The front cover of an upright X-ray detector must be held without any screw showing on its face. Four of these stand between cover and back plate.

- Cover: ABS, 3 mm thick; the inside of its face lies 88.2 mm in front of the back plate.
- Back plate: 7.9 mm thick, with a hole for an M5 x 20 button screw from behind at each place.
- Places: 272 mm above and below the centre, 230 mm to either side. The tray unit's lid ends at 263.5 above and below, so there are 8.5 mm from the post's axis to it.
- Load: a patient leaning on the face, say 300 N on one post.
- The cover comes off for service, with the posts on it. 480 a year.

Since the cover is ABS, a post of ABS can be joined to it with solvent cement, and nothing shows in front. The rest is a plain spacer, so it is 14 mm rod, sawn to 88.2 mm and tapped.

- **Length:** exactly the gap, so the cover's face rests on the posts when someone leans on it. 300 N on 154 mm² is 2 MPa.
- **Diameter:** 14 mm leaves 1.5 mm to the tray unit's lid, and 4.5 mm of plastic round the thread.
- **Thread:** blind M5, 14 mm deep plus 3 mm of core. The screw enters by 12 mm, more than two diameters, because a thread in plastic needs the length to survive repeated service.

CAD program (build123d, mm):

```python
"""Shell post. Its foot stands on the back plate at z = 0, the cover lies toward +z; x runs down the detector, y across it."""

import math
from functools import cache
from itertools import product as grid
from typing import NamedTuple
from build123d import *

CHANNEL = 4.76
STOUT = 7.94
PITCH = {3: 0.5, 4: 0.7, 5: 0.8, 6: 1, 8: 1.25, 10: 1.5, 16: 2, 20: 1.5}  # ISO 261; M20 is a fine thread
DRILL_TIP = 0.3  # length of a drill's point, in diameters
WALL = 3
SHELL_D = 96
SHELL_FACE = SHELL_D - CHANNEL
SHELL_POSTS, SHELL_POST_D = (272, 230), 14
X, Y, Z = Vector(1, 0, 0), Vector(0, 1, 0), Vector(0, 0, 1)
CUT = Mode.SUBTRACT
FROM_BASE = (Align.CENTER, Align.CENTER, Align.MIN)


def corners(a, b):
    return list(grid((-a, a), (-b, b)))


def aim(point, way):
    """A place whose z axis points along way."""
    return Location(Plane(point, x_dir=Y if abs(way.X) > 0.9 else (X - way * way.X).normalized(), z_dir=way))


def boss(diameter, length, way, *points, mode=Mode.ADD):
    with Locations(*(aim(p, way) for p in points)):
        Cylinder(diameter / 2, length, align=FROM_BASE, mode=mode)


class Screws(NamedTuple):
    """Like screws. Each place lies under a head, the shank along its -z. The thread starts after grip and runs through wall, or is blind."""

    kind: str
    d: float
    length: float
    grip: float
    wall: float
    places: list

    @property
    def name(self):
        if self[:2] in NUT_SIZES:
            return f"{self.kind} M{self.d}"
        return f"{self.kind} M{self.d}x{self.length}".replace("Tapping screw M", "Tapping screw ")

    def at(self, *frames):
        return self._replace(places=[frame * place for frame in frames for place in self.places])

    def within(self, frame):
        return self.at(frame.inverse())

    def only(self, *which):
        return self._replace(places=[self.places[k] for k in which])

    def __add__(self, other):
        return self._replace(places=self.places + other.places)


BUTTON = "Button screw"
HEX_NUT, THIN_NUT, NYLON_NUT = "Nut", "Thin nut", "Nylon nut"
NUT_SIZES = {(HEX_NUT, 8): (13, 6.8), (THIN_NUT, 5): (8, 2.5), (THIN_NUT, 8): (13, 4), (THIN_NUT, 16): (24, 8), (THIN_NUT, 20): (30, 10), (NYLON_NUT, 5): (8, 6.2), (NYLON_NUT, 6): (10, 7)}  # flats, height
BLIND = 0


def screws(kind, d, length, grip, wall, way, points):
    return Screws(kind, d, length, grip, wall, [aim(p, -way) for p in points])


def down(depth):
    return Pos(0, 0, -depth) * Rot(180, 0, 0)


def thread_depth(s):
    return s.wall or math.ceil(s.length - s.grip + 2 * PITCH[s.d])


def tapped(*patterns):
    """Threads at their major diameter; a blind one has its core drilled three pitches deeper."""
    for s in patterns:
        with Locations(*(p * down(s.grip) for p in s.places)):
            Cylinder(s.d / 2, thread_depth(s), align=FROM_BASE, mode=CUT)
        if s.wall == BLIND:
            core, deep = round(s.d - PITCH[s.d] + 0.001, 1), thread_depth(s) + math.ceil(3 * PITCH[s.d])
            with Locations(*(p * down(s.grip) for p in s.places)):
                Cylinder(core / 2, deep, align=FROM_BASE, mode=CUT)
            with Locations(*(p * down(s.grip + deep) for p in s.places)):
                Cone(core / 2, 0, DRILL_TIP * core, align=FROM_BASE, mode=CUT)


def flat(points, z):
    return [(x, y, z) for x, y in points]


POST_SCREWS = screws(BUTTON, 5, 20, STOUT, BLIND, Z, flat(corners(*SHELL_POSTS), -STOUT))


@cache
def make_shell_post():
    with BuildPart() as post:
        boss(SHELL_POST_D, SHELL_FACE - WALL, Z, (0, 0, 0))
        tapped(POST_SCREWS.only(-1).within(Pos(*SHELL_POSTS, 0)))
    return post.part


result = make_shell_post()
```
